A drone's folding arms turn 113° to 116° by hand and each must click firmly at both ends. Design the sliding piece that does it: at least 0.15 N·m to leave either end, pulling home over the last 20°, with no grease.

Datum: the hinge axis, with z = 0 at the underside of the arm's eye. Three teeth hang there, 120° apart, between radii 3.8 and 4.75 mm. Their tips are at z = 0.95 and the valleys between them at z = 2.2. Their flanks slope 52°, easing to 23° near the tip. A 4.3 mm hub passes down through your piece.

A spring of 6 mm outside diameter stands on z = −4.65 and gives 19 N at 5.6 mm length, 25 N when 0.9 mm shorter. Two fixed keyways, 120° apart, are open from radius 3.15 mm outward and down to z = −4.5. They narrow from 2.82 mm at their mouth, z = −0.3, to 2.75 mm at the floor. At each stop the holding flank is 20° from a keyway's middle. 240,000 a year.

Running dry under 19 to 25 N suggests acetal, and this volume suggests moulding. The body is a ring 0.9 mm thick with a 4.42 mm bore. It ends at radius 3.7 mm, inside the teeth, and the spring bears on its underside.

Three lobes reach out to 4.75 mm. Each is 40° wide at its shoulders, with 52° flanks to match the teeth. Leaving a flank pushes the ring down 0.4 mm, where the spring gives 21.6 N. That takes 21.6 N × 4.3 mm × tan(52° + 11°) = 0.18 N·m, with friction of 0.2 on the flanks alone. The keys carry the same torque at radius 3.9 mm and rub as they slide down. Being two, 120° apart, they also press the bore sideways on the hub with half their summed force, and it rubs there too. Together this raises the torque to about 0.18 / (1 − 0.2 × 1.5 × 4.3/3.9 × tan 63°) = 0.51 N·m. Friction of about 0.26 would lock the ring, so measure it on the dry materials before tooling. The lobes' tops stand at z = 1.85, 0.35 mm short of the valleys, so they stay wedged on the flanks and take up play instead of bottoming.

Keys under two of the lobes stop the ring from turning. They are 2.6 mm wide at the ring and taper with the keyways, for 0.25 mm of play, and end at z = −3.3, so they clear the keyways' floor when the ring is pushed down 0.9 mm. Their feet are tapered, and the bore is chamfered on top, where the hub enters.

The part in build123d (millimetres):

```python
"""Detent cam. A ring on the arm's hub with three lobes; the first lies along +x."""

import math
from build123d import *

DRAFT = 1.0
LEAD_IN = 0.3  # on pins and their holes
PLAY = 0.2  # between mouldings that move or come apart
LOOSE_FIT = 0.12
EYE_ROOM = 5.0
HUB_D = 4.3
CAM_TOP = 1.85
CAM_PLATE = 0.9
CAM_BEVEL = 0.15
LOBES = 3
LOBE_HALF = 20
STEEP = 52
SHALLOW = 23
TRACK_R = (3.8, 4.75)
CAM_KEY, KEY_ANGLES = (3.2, 2.6, -3.3), (120, 240)  # inner radius, width and foot of the keys under two of the lobes
NECK_H = 5


def outline(corners, inset=0.0):
    """A closed line through anticlockwise corners (x, y, radius), moved in by inset."""
    points, turns = [Vector(x, y) for x, y, _ in corners], []
    for before, here, after, (_, _, radius) in zip(points[-1:] + points, points, points[1:] + points[:1], corners):
        a, b = (here - before).normalized(), (after - here).normalized()
        angle = math.atan2(a.cross(b).Z, a.dot(b))
        here += Vector(-a.Y - b.Y, a.X + b.X) * (inset / (1 + a.dot(b)))
        radius = radius and max(radius - inset * math.copysign(1, angle), 0.2)
        run = radius * abs(math.tan(angle / 2))
        turns.append((here - a * run, a, here + b * run))
    edges = []
    for (start, way, end), following in zip(turns, turns[1:] + turns[:1]):
        if (end - start).length > 1e-6:
            edges.append(Edge.make_tangent_arc(start, way, end))
        edges.append(Edge.make_line(end, following[0]))
    return Wire(edges)


def rect(x0, x1, y0, y1, r=0):
    return [(x0, y0, r), (x1, y0, r), (x1, y1, r), (x0, y1, r)]


def lean(height, draft=DRAFT):
    return abs(height) * math.tan(math.radians(draft))


def stack(levels, at=Plane.XY, ruled=True):
    """A loft through levels (corners, inset, height)."""
    return Solid.make_loft([at * outline(corners, inset).moved(Pos(0, 0, z)) for corners, inset, z in levels], ruled)


def post(x, y, d, z0, z1, draft=DRAFT, at=Plane.XY):
    """A boss or core pin that has its diameter at z0 and narrows toward z1."""
    base = Plane(at.from_local_coords((x, y, z0)), at.x_dir, at.z_dir * math.copysign(1, z1 - z0))
    if not draft:
        return Solid.make_cylinder(d / 2, abs(z1 - z0), base)
    return Solid.make_cone(d / 2, d / 2 - lean(z1 - z0, draft), abs(z1 - z0), base)


def polar(radius, angle):
    return Vector(radius, 0).rotate(Axis.Z, angle)


def climb(rise, slope):
    """The degrees that a flank of this slope takes for that rise."""
    return math.degrees(rise / math.tan(math.radians(slope)) / (sum(TRACK_R) / 2))


def cam_sector(flank, base, r0, r1):
    """A piece of face cam between the level base and a flank of (angle, z), whose faces are radial."""
    def section(angle, z):
        return Wire.make_polygon([polar(r, angle) + Vector(0, 0, height) for r, height in ((r0, base), (r1, base), (r1, z), (r0, z))])
    return Solid.make_loft([section(*station) for station in flank], ruled=True)


(inner, width, foot), base, shoulder = CAM_KEY, CAM_TOP - CAM_PLATE, CAM_TOP - CAM_BEVEL
flank = [(LOBE_HALF + climb(shoulder - base - 0.1, STEEP), base + 0.1), (LOBE_HALF, shoulder), (LOBE_HALF - climb(CAM_BEVEL, SHALLOW), CAM_TOP)]
lobe = cam_sector([(-angle, z) for angle, z in flank] + flank[::-1], base, inner, EYE_ROOM + 0.5) & post(0, 0, 2 * TRACK_R[1], 0, NECK_H, 0)
key = rect(inner, TRACK_R[1] - PLAY, -width / 2, width / 2)
with BuildPart() as cam:
    with BuildSketch(Plane.XY.offset(base)):
        Circle(TRACK_R[0] - 0.1)
    extrude(amount=CAM_PLATE)
    with PolarLocations(0, LOBES):
        add(lobe)
    with Locations(*[Rot(0, 0, angle) for angle in KEY_ANGLES]):
        add(stack([(key, 0, base), (key, lean(foot - base, 0.5 * DRAFT), foot + 0.6), (key, LEAD_IN, foot)]))
    Hole((HUB_D + LOOSE_FIT) / 2)
    chamfer(cam.faces().sort_by(Axis.Z)[-1].inner_wires()[0].edges(), LEAD_IN)

result = cam.part
```
